The rotor of a small metering pump rolls inside a rubber stator and pushes mineral-filled resin through it. Heights count from the stator's outlet end.
- Stator: a slot 3.3 mm wide with end centres 2.2 apart, twisted right-handed one turn in 8 mm. The rotor works in it from 0.5 to 32.5; the rubber ends at 34.5.
- The rotor makes one round lobe to the slot's two, runs 0.55 off its own axis, and needs 0.2 mm of squeeze.
- It must thread into the slot from above without cutting the rubber.
- Drive: a flexible shaft whose tang, 3.96 across and 4.5 long, enters the rotor's top at 42.1. A 2 mm cross pin, 6 long, sits 2.3 below that and must alone set the height.
- The top end swings 0.55 off centre in an 8.5 mm chamber.
- Peak torque when resin has cured inside is 0.7 Nm; thrust is 33 N.
- 400 a year, plus spares.

Filled resin wears it and cured resin twists it, so it needs a hard skin on a strong core: quenched and tempered 42CrMo4, turned, its helix chased, then polished and hard chromed.

The lobe is a 3.5 mm round, which gives 0.2 squeeze in the 3.3 slot. It runs 0.55 off axis with one turn in 4 mm, half the stator's pitch, over 32 mm.

The off-centre round leaves only a 2.4 core common to all angles. The helix runs out through a cone into a 2.3 neck, the weakest section: 16 x 700 / (π x 2.3³) = 293 MPa in shear, against a yield near 520.

A 0.75 chamfer about the rotor's axis would narrow the tip to 3.1, less than the slot. But it would miss the lobe's low side, only 1.2 from that axis: there the end would keep a sharp edge at the full 3.5 round, which stands 0.1 into the rubber and can cut it. It would also leave a nearly square corner on the flank that leans back with the helix. So a 0.3 chamfer follows the lobe itself all round, and is chased with the helix. It narrows the tip to 2.9. The corner that it leaves at the full round is blunt, over 120°, and polishing rounds it before the chrome goes on.

The head is 5.6 across. Swinging 0.55, it reaches 3.35 from the chamber's axis and clears the wall by 0.9. The pin's ends stand out 0.2 at each side, reach 3.65 and clear it by 0.6. Its socket is 4 across and 4.6 deep, so the tang's tip never touches and the pin sets the height. The pin's hole is reamed to 1.98 for a light press.

The model, in FreeCAD:

```python
"""Rotor A, about its own axis. Its tip is at z = 0, which lies 0.5 above the stator's outlet end."""

import math
import FreeCAD as App
import Part
from FreeCAD import Vector

BACK = Vector(0, 1, 0)
END_PLAY = 0.1
LIGHT_PRESS = 0.01

# A single-helix rotor in a double-helix stator of twice its pitch; it sweeps 4 x eccentricity x d x pitch a turn.
# The rubber is narrower than d by grip.
d = 3.5
eccentricity = 0.55
pitch = 8
grip = 0.2
stages = 4  # sweeps 0.06 ml and delivers 0.05
waist = 1.5
head_d = 5.6
head_l = 5.3

helix_l = stages * pitch
crest = d + 2 * eccentricity
neck = d - 2 * eccentricity - 0.1
neck_z = helix_l + (crest - neck) / 2
rotor_l = neck_z + waist + (head_d - neck) / 2 + head_l

# The flexible shaft's ferrule, whose tang is pinned across in the rotor
tang_d = 4
tang_l = 4.5
pin_d = 2
pin_z = 2.3

# It follows the lobe, and leaves the tip narrower than the stator's slot.
tip_chamfer = grip + 0.1


def revolved(corners):
    """The solid about Z whose half section has the corners (diameter, z)."""
    points = [Vector(c[0] / 2, 0, c[1]) for c in corners]
    half = Part.Face(Part.makePolygon(points + points[:1]))
    return half.revolve(Vector(0, 0, 0), Vector(0, 0, 1), 360)


def eye(z, way):
    """The corners of the socket for a ferrule's tang, from its mouth at z to its floor."""
    floor = z + way * (tang_l + END_PLAY)
    return [(tang_d, z), (tang_d, floor), (0, floor)]


def pin_hole(across, z):
    """The joint's pin is pressed in, and driven out to change the rotor or the seals."""
    return Part.makeCylinder(pin_d / 2 - LIGHT_PRESS, across + 1, Vector(0, -across / 2 - 0.5, z), BACK)


def lobe_centre(z):
    """The centre of the lobe's circle at the height z."""
    turn = math.radians(720 * z / pitch)
    return Vector(eccentricity * math.cos(turn), eccentricity * math.sin(turn), z)


def helix_body(length):
    """The lobe's circle, kept level and carried up the helix from z = 0."""
    angles = [math.radians(180 + 15 * k) for k in range(24)]
    circle = Part.BSplineCurve()
    circle.interpolate(Points=[Vector(d / 2 * math.cos(a), d / 2 * math.sin(a), 0) for a in angles], PeriodicFlag=True)
    steps = round(16 * length / (pitch / 2))
    helix = Part.BSplineCurve()
    helix.interpolate([lobe_centre(length * k / steps) for k in range(steps + 1)])

    flank = Part.BSplineSurface()
    flank.buildFromPolesMultsKnots(
        [[p + q for q in helix.getPoles()] for p in circle.getPoles()],
        circle.getMultiplicities(), helix.getMultiplicities(),
        circle.getKnots(), helix.getKnots(),
        True, False, circle.Degree, helix.Degree)
    side = flank.toShape()
    ends = [Part.Face(Part.Wire([e])) for e in side.Edges if e.BoundBox.ZLength < 1]
    shell = Part.Shell([side] + ends)
    shell.sewShape()
    body = Part.makeSolid(shell)
    if body.Volume < 0:
        body.reverse()
    return body


def tip_waste():
    """What the tip's chamfer takes off: a ring round a cone that leans with the helix."""
    low, high = -0.05, tip_chamfer + 0.05
    rings = [Part.Wire(Part.makeCircle(d / 2 - tip_chamfer + z, lobe_centre(z))) for z in (low, high)]
    waste = Part.makeCylinder(crest, high - low, Vector(0, 0, low))
    return waste.cut(Part.makeLoft(rings, True, True))


def rotor_head():
    top = rotor_l
    return [(neck, neck_z), (neck, neck_z + waist), (head_d, top - head_l), (head_d, top), *eye(top, -1)]


clear, end = crest + 1, helix_l + pitch

piece = helix_body(helix_l + pitch / 2)
piece = piece.cut(tip_waste())  # no sharp edge meets the rubber
piece = piece.cut(revolved([(0, neck_z), (neck, neck_z), (clear, helix_l - 0.5), (clear, end), (0, end)]))  # the helix runs out into the neck
piece = piece.fuse(revolved([(0, neck_z), *rotor_head()]))
piece = piece.cut(pin_hole(head_d, rotor_l - pin_z))

result = piece
Part.show(result)
```
